A top-loading CD player needs a lid that springs open at a finger's push and rises slowly. Datum: middle of the hinge axis; x to the left seen from the front, y forward, z up (mm).

- Well: x ±72.5, y -7.5 to 163.5, floor z -14.5, rim z 7.5. Thrust faces at x ±71.55. On the left a slot for a gear sector, x 68 to 72.6, runs through the floor as far forward as y 30 and through the rear wall up to z 4.5.
- Two 3 mm hinge pins, 26 long, pressed into the lid from x ±49.5 outwards.
- Spring round the right pin, x -68.7 to -53.3, 6.7 across; one 30 long leg lifts the lid at x -68 with 247 N mm when shut, the other runs forward to the well's floor at x -54.
- Damper pinion: module 1, 16 teeth, x 68 to 72, axis 35 from the hinge, 55° below forward.
- Latch at (-55.5, 144.5): mouth 9 x 4.5; hook 3 wide, z -8.5 to -4.5, sliding along y. It releases when pushed 1.5 further down.
- Opens 75°, against a wall at y 9.6, x ±48, top z -5.5.
- Disc-clamp holder: screws 2.6 at (±27, 81), seat z -3; the clamp needs room up to z 4.
- 100,000 a year.

Gear teeth, hinge, striker and cover can all be one ABS moulding, with slides for the teeth, the pin holes and the striker's window.

The lid is 143 x 169 mm with 2.5 mm walls, about 1 mm clear of the well. The spring lifts it at one rear corner while the latch holds it near the front, so it tends to warp. A 9 mm skirt and a diagonal lattice of ribs, 5 mm deep, resist that. The lattice leaves a bay for the spring's leg and a ring round the clamp.

The pins press into 2.97 mm holes in the skirts and in two inner ears. The rear edge reaches 11 mm below the axis and meets the stop at 75°.

A sector with 27 mm pitch radius drives the pinion. Its 14 teeth span 93°, more than the travel.

The striker is 8 x 2 mm, with tapered corners that find the latch. Its window is 5.5 mm high for a 4 mm hook, which leaves the 1.5 mm of overtravel. A shallow round mark shows where to press.

CAD program (build123d, mm):

```python
"""CD lid. The hinge axis, the brief's datum, lies at y 41, z 298.5 here."""

from math import acos, cos, degrees, radians, tan
from build123d import *

HALF = 100
SEAM = 215
WALL = 2.5
RIB = 1.4
GAP = 0.3
DRAFT = 0.6
SMALL_PILOT = 2.1
SMALL_BOSS = 5.2
RELIEF = 0.4
WELL_HALF = 72.5
WELL_FRONT = 204.5
WELL_R = 5
HINGE_Y = 41
HINGE_Z = 298.5
BARREL = 6.5
LID_GAP = 1
LID_SKIRT = 9
LID_HALF, LID_TOP = WELL_HALF - LID_GAP, HINGE_Z + BARREL
MARK, MARK_D = (-55.5, 185.5), 16
LID_RIB = 5
LID_RIB_PITCH = 34
LID_RIB_COUNT = 8
PIN_HOLE = 2.97
EAR_X = 49.5
HEEL = 11
HEEL_HALF = 48
EAR_FOOT, SPRING_PASS = HINGE_Z - BARREL, HINGE_Z - 4  # ears and skirts reach over 2 d from the pin; the rear wall ends higher, for the spring's leg
MODULE = 1
SECTOR_TEETH = 54
MESH_ANGLE = -55
SECTOR_SPAN = 14
SPRING_LEG = 30
SPRING_X = -68
STRIKER = (8, 2)
STRIKER_Z = 287
STRIKER_LEAD = (1.3, 2.5)
HOOK_Z = 290
STRIKER_WINDOW = (4, 5.5)
DISC_Y = 122
HOLDER_Z, HOLDER_T, HOLDER_SCREWS = 293.5, 2, [(-27, DISC_Y), (27, DISC_Y)]
CUT, KEEP = Mode.SUBTRACT, Mode.INTERSECT


def level(axis, at):
    return {"x": Plane.YZ.offset(at), "y": Plane.XZ.offset(-at), "z": Plane.XY.offset(at)}[axis]


def grow(sketch, axis, start, end, draft=0, mode=Mode.ADD):
    plane = level(axis, start)
    if (end > start) == (axis == "y"):
        plane, sketch = Plane(plane.origin, plane.x_dir, -plane.z_dir), sketch.mirror(Plane.XZ)
    extrude((plane * sketch).faces(), amount=abs(end - start), dir=plane.z_dir, taper=draft, mode=mode)


def boxes(rectangles, r=0, more=0):
    with BuildSketch() as s:
        for a0, a1, b0, b1 in rectangles:
            with Locations(((a0 + a1) / 2, (b0 + b1) / 2)):
                size = abs(a1 - a0) + 2 * more, abs(b1 - b0) + 2 * more
                RectangleRounded(*size, r) if r else Rectangle(*size)
    return s.sketch


def outline(points, r=0, more=0):
    with BuildSketch() as s:
        Polygon(*points, align=None)
        if r:
            fillet(s.vertices(), r)
        if more:
            offset(amount=more, kind=Kind.INTERSECTION, mode=Mode.REPLACE)
    return s.sketch


def blocks(axis, start, end, rectangles, draft=0, mode=Mode.ADD, r=0):
    grow(boxes(rectangles, r), axis, start, end, draft, mode)


def rounds(axis, start, end, d, places, draft=0, mode=Mode.ADD):
    with BuildSketch() as s:
        with Locations(*places):
            Circle(d / 2)
    grow(s.sketch, axis, start, end, draft, mode)


def about(place, wide, high):
    return place[0] - wide / 2, place[0] + wide / 2, place[1] - high / 2, place[1] + high / 2


def both(items):
    """Places or rectangles on both sides of the middle."""
    return [(s * p[0], p[1]) if len(p) == 2 else (s * p[0], s * p[1], *p[2:]) for p in items for s in (-1, 1)]


def teeth(count, taken, turn):
    """The outline of involute teeth at 20 degrees, the first one at the angle turn."""
    pitch = MODULE * count / 2
    base, root, tip = pitch * cos(radians(20)), pitch - 1.25 * MODULE, pitch + MODULE
    roll = lambda r: degrees(tan(a := acos(min(base / r, 1))) - a)
    flank = [(r, 90 / count - degrees(0.06 * MODULE / pitch) + roll(pitch) - roll(r)) for r in (max(base, root), pitch, tip)]
    with BuildSketch() as tooth:
        with BuildLine():
            up, down = (ThreePointArc(*[Vector(r, 0).rotate(Axis.Z, s * a) for r, a in flank]) for s in (-1, 1))
            Line(up @ 1, down @ 1)
            Polyline(up @ 0, (0, 0), down @ 0)
        make_face()
    with BuildSketch() as s:
        Circle(root)
        with PolarLocations(0, taken, turn, 360 * taken / count):
            add(tooth.sketch)
    return s.sketch


def lid_body(inset):
    r = BARREL - inset
    with BuildPart() as p:
        with BuildSketch(mode=Mode.PRIVATE) as side:
            add(outline([(HINGE_Y - r, LID_TOP - inset), (HINGE_Y - r - 0.2, HINGE_Z - HEEL), (WELL_FRONT, HINGE_Z - HEEL), (WELL_FRONT, LID_TOP - inset)]))
            fillet(side.vertices().sort_by_distance((HINGE_Y - r, LID_TOP, 0))[0], r)
        grow(side.sketch, "x", -HALF, HALF)
        blocks("z", HINGE_Z - HEEL, LID_TOP, [(inset - LID_HALF, LID_HALF - inset, 0, WELL_FRONT - LID_GAP - inset)], DRAFT, KEEP, r=WELL_R - LID_GAP - inset)
    return p.part


def sector_blank():
    """The slab that the sector's teeth are cut from; its inner face has draft."""
    with BuildPart() as p:
        grow(outline([(LID_HALF - WALL, LID_TOP - LID_SKIRT), (LID_HALF - WALL + 0.35, HINGE_Z - 30), (LID_HALF - GAP, HINGE_Z - 30), (LID_HALF - GAP, LID_TOP - LID_SKIRT)]), "y", HINGE_Y - 30, HINGE_Y + 30)
    return p.part


def lid_ribs():
    root, tip, ring = LID_TOP - WALL, LID_TOP - WALL - LID_RIB, 2 * HOLDER_SCREWS[1][0]
    edge, rear, guide, leg_end = LID_HALF - WALL / 2, HINGE_Y + BARREL + 5.5, SPRING_X + 2, HINGE_Y + SPRING_LEG + 7
    with BuildPart() as p:
        for angle in (-45, 45):
            with BuildSketch(mode=Mode.PRIVATE) as bars:
                with Locations((0, DISC_Y)), GridLocations(LID_RIB_PITCH, 0, LID_RIB_COUNT, 1):
                    Rectangle(RIB, 3 * HALF, rotation=angle)
            grow(bars.sketch, "z", root, tip, DRAFT)
        rounds("z", root, tip, ring + RIB, [(0, DISC_Y)], DRAFT)
        rounds("z", tip, root, ring - RIB + 0.1, [(0, DISC_Y)], DRAFT, CUT)
        blocks("z", root, tip, [(-edge, edge, rear + RIB / 2, WELL_FRONT - LID_GAP - WALL / 2)], DRAFT, KEEP, r=WELL_R)
        blocks("z", tip, root, [(-HALF, guide + RIB / 2, 0, leg_end)], DRAFT, CUT)
        blocks("z", root, tip, [(guide, edge, rear, rear + RIB), (guide, guide + RIB, rear, leg_end)], DRAFT)
    return p.part


hinge, step, rim = (HINGE_Y, HINGE_Z), 360 / SECTOR_TEETH, LID_TOP - LID_SKIRT
first = MESH_ANGLE - (SECTOR_SPAN - 2) * step
with BuildPart() as sector:
    grow(Pos(hinge) * teeth(SECTOR_TEETH, SECTOR_SPAN, first), "x", LID_HALF - WALL, LID_HALF)
    ends = [Vector(60, 0).rotate(Axis.Z, a) for a in (first - step / 2, first + (SECTOR_SPAN - 0.5) * step)]
    grow(Pos(hinge) * outline([(-4, -1), *ends, (4, -1)]), "x", LID_HALF - WALL, LID_HALF, mode=KEEP)
    add(sector_blank(), mode=KEEP)
with BuildPart() as ears:
    blocks("z", LID_TOP, EAR_FOOT, both([(EAR_X, EAR_X + 3, HINGE_Y - 5, HINGE_Y + BARREL)]), DRAFT)
    add(lid_body(WALL / 2), mode=KEEP)
with BuildPart() as p:
    add(lid_body(0))
    add(lid_body(WALL), mode=CUT)
    blocks("y", HINGE_Y + BARREL, SEAM, [(-HALF, HALF, 0, rim)], mode=CUT)
    blocks("y", 0, HINGE_Y + BARREL, both([(HEEL_HALF, LID_HALF - WALL, 0, SPRING_PASS), (HEEL_HALF, HALF, 0, EAR_FOOT)]), mode=CUT)
    rounds("z", LID_TOP, LID_TOP - RELIEF, MARK_D, [MARK], mode=CUT)
    # hinge ears, sector, ribs, tapered striker and the bosses of the clamp holder
    add([ears.part, sector.part])
    rounds("x", -HALF, HALF, PIN_HOLE, [hinge], mode=CUT)
    add(lid_ribs())
    blocks("z", LID_TOP - WALL, STRIKER_Z, [about(MARK, *STRIKER)], DRAFT)
    for s in (-1, 1):
        x = MARK[0] + s * STRIKER[0] / 2
        grow(outline([(x, STRIKER_Z), (x, STRIKER_Z + STRIKER_LEAD[1]), (x - s * STRIKER_LEAD[0], STRIKER_Z)]), "y", MARK[1] - 2, MARK[1] + 2, mode=CUT)
    blocks("y", MARK[1] - 2, MARK[1] + 2, [about((MARK[0], HOOK_Z + STRIKER_WINDOW[1] / 2), *STRIKER_WINDOW)], mode=CUT)
    rounds("z", LID_TOP - WALL, HOLDER_Z + HOLDER_T, SMALL_BOSS, HOLDER_SCREWS, DRAFT)
    rounds("z", HOLDER_Z, LID_TOP - WALL, SMALL_PILOT, HOLDER_SCREWS, mode=CUT)

result = p.part
```
